Two of these flank the battery and controls of a driverless truck; 800 a year. Positions are x back from the nose / z above the floor.

- Back edge: welded to a flange at x 331–360.
- Welded between the pair: shelves with tops at z 680 (58 kg battery) and 1,035. A top plate lies on both at z 1,375.
- M6 screws of cable bars pass through at 46/552 and 178/1,170.
- Console: its M5 screws pass through at 120/1,291 and 170/1,291; its end slopes from 38/1,240 to 90/1,306.
- M5 screws from outside hold a guard at 100/1,219 and 168/1,219, and the nose hood at 84/666, 104/797, 98/995, 92/1,025, 111/1,025, 101/1,099, 118/1,120, 98/1,187, 125/1,177, 78/1,247, 138/1,240.
- One fitter fits the hood alone; it must hang at z 950 until the screws are in.
- Harnesses cross at 240/1,165, needing 90 × 190.
- Two 12 mm battery leads in 3 mm rubber cross at 101/875 and must come free toward the nose.

The wall is mostly a carrier of holes, so I want one flat plate that serves either side. Half the battery is only 285 N a wall. The threads set the thickness: 5 mm of S235 gives an M5 screw six full turns, so thirteen screws need no nuts. It is laser-cut, then drilled and tapped in a jig.

The battery leads cross in a notch 32 high that is open to the nose edge. Lined, it leaves 26 for two leads of 12, and they slide out toward the nose when unplugged.

A tongue stands 22 out of the nose edge, and holds the hood while the screws go in. It is 8 high, from z 942 to 950; at 7 high about the same middle its top would be at z 949.5, and the hood would hang 0.5 too low. Below the battery shelf the plate runs down in a lobe to z 534 to reach the lower cable bar. The harness window is 95 × 200 with 20 mm corners for its rubber trim. Up to z 1,298 the nose edge follows the console's slope.

The part in CadQuery (millimetres):

```python
"""Bay wall."""

import math
import cadquery as cq

CLEAR = {3: 3.4, 4: 4.5, 5: 5.5, 6: 6.6, 8: 9, 10: 11, 12: 13.5, 16: 17.5}
WALL_FLANGE_X = 360
BODY_Z = (110, 1383)
SIDE_X = (64, 153, 203)
TOP_T = 8
TOP_Z = BODY_Z[1] - TOP_T
BAY_T = 5
BAY_Z = 640
BAY_NOSE = 66
BAY_WINDOW, BAY_WINDOW_AT = (95, 200, 20), (240, 1165)
NOSE_HOOD_SCREWS = [(84, 666), (104, 797), (98, 995), (92, 1025), (111, 1025), (101, 1099), (118, 1120), (98, 1187), (125, 1177), (78, 1247),
    (138, 1240)]  # left in their holes while the hood is off
TONGUE_L, TONGUE_H, TONGUE_Z = 22, 8, 946  # the nose hood rests on a tongue of each bay wall while its screws go in
CABLE_BARS_AT = [(46, 552), (178, 1170)]
BATTERY_NOTCH, BATTERY_NOTCH_AT = 32, (101, 875)  # open to the nose: unplugged, the leads lift out of the battery's way
BLUE_SCREWS = [(100, 1219), (168, 1219)]
CONSOLE_LIP = (38, 1240)
CONSOLE_SLOPE = 52
CONSOLE_TOP = 1306
CONSOLE_SCREWS = [(120, 1291), (170, 1291)]
CONSOLE_KNEE = CONSOLE_LIP[0] + (CONSOLE_TOP - CONSOLE_LIP[1]) / math.tan(math.radians(CONSOLE_SLOPE))
SIDE_VIEW = "XZ"


def outline(corners):
    """A plate of the wall's thickness through corners (x, z) or (x, z, radius)."""
    plate = cq.Workplane(SIDE_VIEW).polyline([c[:2] for c in corners]).close().extrude(BAY_T / 2, both=True)
    for corner in corners:
        if len(corner) > 2:
            x, z, r = corner
            plate = plate.edges(cq.selectors.NearestToPointSelector((x, 0, z))).fillet(r)
    return plate


def oblong(w, h, r, at):
    return cq.Workplane(SIDE_VIEW).center(*at).rect(w, h).extrude(BAY_T / 2, both=True).edges("|Y").fillet(r)


def battery_notch(wide):
    (x, z), r = BATTERY_NOTCH_AT, wide / 2
    return outline([(BAY_NOSE, z - r), (x + r, z - r, r - 1), (x + r, z + r, r - 1), (BAY_NOSE, z + r)])


def make_bay_wall():
    t, (bar_x, bar_z) = BAY_T / 2, CABLE_BARS_AT[0]
    wall = (
        outline([(WALL_FLANGE_X - 10, BAY_Z), (86, BAY_Z, 10), (bar_x + 16, bar_z - 18, 8), (bar_x - 22, bar_z - 18, 8), (bar_x - 22, 600, 40), (BAY_NOSE, 850, 60),
                 (BAY_NOSE, CONSOLE_LIP[1] - 3, 3), (CONSOLE_LIP[0], CONSOLE_LIP[1] - 3), CONSOLE_LIP, (CONSOLE_KNEE - 6, CONSOLE_TOP - 8),
                 (BAY_NOSE + 3, CONSOLE_TOP - 8),
                 (BAY_NOSE + 3, CONSOLE_TOP), (SIDE_X[2], CONSOLE_TOP, 3), (SIDE_X[2], TOP_Z), (WALL_FLANGE_X - 10, TOP_Z)])
        .union(oblong(2 * TONGUE_L, TONGUE_H, 3, (BAY_NOSE, TONGUE_Z)))
        .cut(oblong(*BAY_WINDOW, BAY_WINDOW_AT))  # way of the harnesses
        .cut(battery_notch(BATTERY_NOTCH))
    )
    return (
        wall.copyWorkplane(cq.Workplane(SIDE_VIEW, origin=(0, -t, 0)))
        .pushPoints(CABLE_BARS_AT).hole(CLEAR[6])
        .pushPoints(CONSOLE_SCREWS).hole(CLEAR[5])
        .pushPoints(BLUE_SCREWS + NOSE_HOOD_SCREWS).hole(5)
    )


result = make_bay_wall()
```
